This gear drives a gantry trolley along 6 m of rack. The rack is of unhardened C45, module 2 with a 20° pressure angle and 25 mm wide, and its pitch line runs 30 mm above the drive shaft's axis. The shaft is 24.98 mm in diameter. It has a 30 mm shoulder level with one side of the rack, which is the datum, and a key 8 mm wide and 36 mm long that starts 4.5 mm from there. Beyond the rack's far side, a steel bar hangs down to 4 mm above the pitch line. The peak push is 1.1 kN in either direction, all shift, and a felt wheel keeps the rack greased. Welded track calls for 0.4 mm of backlash. The gear must not creep along the shaft. One per trolley, 12 a year.

Module 2 at 30 mm from the pitch line means 30 teeth. They are as wide as the rack, 25 mm, and cut 0.4 mm thin at the pitch line, which gives the backlash with the rack at its true height.

Every 188 mm of travel brings each pinion tooth round again, while a rack tooth is met once a pass. So the pinion gets the hard surface: 16MnCr5, hobbed and case-hardened, with its 25 mm bore ground afterwards.

A 48 mm hub extends the length to 45 mm, enough to cover the whole key. The peak torque is 1,100 N × 30 mm = 33 N m, which presses the key's flank with about 31 MPa. An M6 set screw in the hub bears on the key and holds the gear against the shoulder. The teeth end level with the rack's far side, and the hub passes at least 8 mm under the bar.

The part in FreeCAD (millimetres):

```python
"""Pinion."""

import FreeCAD as App
import Part
from FreeCAD import Vector
from math import acos, cos, degrees, pi, radians, sin, tan

X, Z = Vector(1, 0, 0), Vector(0, 0, 1)
BOTH = (-1, 1)
MODULE, PRESSURE, BACKLASH = 2, 20, 0.4
TOOTH = pi * MODULE
RACK = 25
PINION_TEETH = 30
KEY_W = 8
KEYWAY_TOP, KEYWAY_R = 15.8, 0.5


def polar(r, angle):
    return Vector(r * cos(radians(angle)), r * sin(radians(angle)), 0)


PINION_TIP, PINION_L, PINION_SCREW = MODULE * (PINION_TEETH + 2), 45, 35
PINION = dict(outside=[(PINION_TIP, 0), (PINION_TIP, RACK), (52, RACK), (48, RACK + 2), (48, PINION_L - 1), (46, PINION_L)],
    inside=[(26, 0), (25, 0.5), (25, PINION_L - 0.5), (26, PINION_L)])


def turned(profile):
    """A solid round z, from its diameters and heights."""
    parts = []
    for (d1, z1), (d2, z2) in zip(profile, profile[1:]):
        base = Vector(0, 0, z1)
        if d1 == d2:
            parts.append(Part.makeCylinder(d1 / 2, z2 - z1, base))
        else:
            parts.append(Part.makeCone(d1 / 2, d2 / 2, z2 - z1, base))
    return parts[0].multiFuse(parts[1:]).removeSplitter()


def gear_section(teeth, backlash):
    """Involute teeth, the first on +x."""
    pitch = MODULE * teeth / 2
    base, root, tip = pitch * cos(radians(PRESSURE)), pitch - 1.25 * MODULE, pitch + MODULE
    involute = lambda r: tan(acos(base / r)) - acos(base / r)
    half = lambda r: degrees((TOOTH - backlash * 2) / (4 * pitch) + involute(pitch) - involute(max(r, base)))
    radii = [base + (tip - base) * f for f in (0, 0.15, 0.4, 0.7, 1)]
    edges = []
    for k in range(teeth):
        mid, step = 360 * k / teeth, 360 / teeth
        sides = []
        for side in BOTH:
            foot = Part.LineSegment(polar(root, mid + side * half(root)), polar(base, mid + side * half(base)))
            flank = Part.BSplineCurve()
            flank.interpolate([polar(r, mid + side * half(r)) for r in radii])
            sides.append([foot.toShape(), flank.toShape()])
        top = Part.Arc(polar(tip, mid - half(tip)), polar(tip, mid), polar(tip, mid + half(tip)))
        gap = Part.Arc(polar(root, mid + half(root)), polar(root, mid + step / 2), polar(root, mid + step - half(root)))
        edges += [*sides[0], top.toShape(), *sides[1][::-1], gap.toShape()]
    return Part.Face(Part.Wire(edges))


pinion = gear_section(PINION_TEETH, BACKLASH).extrude(Z * RACK)
pinion = pinion.fuse(turned([(52, 0), *PINION["outside"][2:]])).removeSplitter()
pinion = pinion.cut(turned(PINION["inside"]))

keyway = Part.makeBox(KEYWAY_TOP, KEY_W, PINION_L, Vector(0, -KEY_W / 2, 0))
corners = [e for e in keyway.Edges
    if abs(e.CenterOfMass.x - KEYWAY_TOP) < 1e-3 and abs(e.CenterOfMass.z - PINION_L / 2) < 1e-3]
pinion = pinion.cut(keyway.makeFillet(KEYWAY_R, corners))

# The screw hole runs from the keyway out past the hub
pinion = pinion.cut(Part.makeCylinder(6 / 2, 14, Vector(12, 0, PINION_SCREW), X))

result = pinion.removeSplitter()
Part.show(result)
```
